A robot arm's base is open underneath, and its wiring must be shut off from dust and splashes. The base then stands on a flat bench.
- The opening is 97 mm across. Round it lies a recess 122 mm in diameter and 4.3 mm deep, measured from the bench face.
- In the recess floor are six M3 threads, 5 mm deep, evenly spaced on a 108 mm circle.
- A foam gasket lies on that floor. Sleeves 6 mm across at the threads hold it at 1 mm.
- Nothing may touch the bench.
- The only load is the gasket's pressure. A technician opens it now and then.
- 400 a year.

A flat disc does this job, so I laser cut it from galvanised sheet, with no bends and no tooling beyond a countersinking jig.

The diameter is 121 mm, which leaves 0.5 mm all round in the recess. The gasket takes 1 mm of the 4.3 mm depth, so 3.3 mm remain. With 3 mm sheet the cover stays 0.3 mm clear of the bench.

The screw heads must not stand out either. Six 3.4 mm holes are countersunk to 7 mm across, which takes (7 - 3.4) / 2 = 1.8 mm of the thickness and leaves 1.2 mm of straight hole below. In 1.5 mm sheet that countersink would break through.

CAD program (OpenSCAD, mm):

```openscad
// Base cover, the way up it is fitted: z = 0 is its countersunk outer face, 0.3 mm above the bench.

$fn = 96;

CLEAR_M3 = 3.4;
BASE_BOLTS = 6;
SOCKET_TURN = 30;
SOLE_D = 121;
SOLE_T = 3;
SOLE_PCD = 108;
SINK_D = 7;
eps = 0.01;


module circle_of(pcd, count, start = 0) {
    for (k = [0 : count - 1])
        rotate([0, 0, start + 360 * k / count])
            translate([pcd / 2, 0, 0])
                children();
}


// Through hole with a 90 degree countersink opening at z = 0
module countersunk_hole(d, sink_d, depth) {
    rotate_extrude()
        polygon([
            [0, -eps],
            [sink_d / 2 + eps, -eps],
            [d / 2, (sink_d - d) / 2],
            [d / 2, depth + eps],
            [0, depth + eps]
        ]);
}


module cover() {
    difference() {
        cylinder(d = SOLE_D, h = SOLE_T, $fn = 360);
        circle_of(SOLE_PCD, BASE_BOLTS, -SOCKET_TURN)
            countersunk_hole(CLEAR_M3, SINK_D, SOLE_T);
    }
}

cover();
```
